Stiffener for the front edge of a tugger's removable lid, where the lid meets the nose cover.

- Datum: the lid's front edge, at the underside of its flat top. The lid is 1.5 mm sheet, and its flat is 498 mm wide.
- A cross strip spans the body below this edge. Its flat top face lies 1.52 mm under the lid and reaches from 29 mm behind the edge to 23 mm ahead of it. It lifts off with the lid.
- A foot on the lid's edge, 1,000 N, must pass to that strip.
- The motor of a lift actuator lies underneath, centred 45 mm behind the edge. It rises to 20 mm below the lid and moves slightly.
- One per vehicle, 200 a year.

The gap between lid and strip sets the gauge: 1.52 mm sheet fills it exactly, so a foot's load passes through solid metal into the strip.

The part is an angle of DC01, laser cut, bent once and spot welded under the lid. Its flange is 42 mm wide and starts 3 mm behind the lid's edge. It overlaps the strip by 26 mm, which leaves room for welds through both.

The web is turned down at the rear, 45 mm behind the edge, where the lid would otherwise be unsupported. It stands right over the actuator's motor, so it is only 12 mm deep and leaves about 8 mm of air. The length of 480 mm stays inside the flat, clear of the lid's bends.

The part in CadQuery (millimetres):

```python
"""Seam rib. Carries the lid's front edge on to the seam strip; shallow, to clear the lift actuator.

x runs forward from the web's rear face, 45 mm behind the lid's front edge; z = 0 is the underside of the lid's flat top.
"""

import cadquery as cq

THIN = 1.52
RIB_W = 42
RIB_L = 480
SEAM_RIB_H = 12

# The section of a bent sheet, with inside radius THIN
rib = (
    cq.Workplane("XZ")
    .moveTo(RIB_W, 0)
    .lineTo(2 * THIN, 0)
    .tangentArcPoint((0, -2 * THIN), relative=False)
    .lineTo(0, -SEAM_RIB_H)
    .lineTo(THIN, -SEAM_RIB_H)
    .lineTo(THIN, -2 * THIN)
    .tangentArcPoint((2 * THIN, -THIN), relative=False)
    .lineTo(RIB_W, -THIN)
    .close()
    .extrude(RIB_L / 2, both=True)
)

result = rib
```
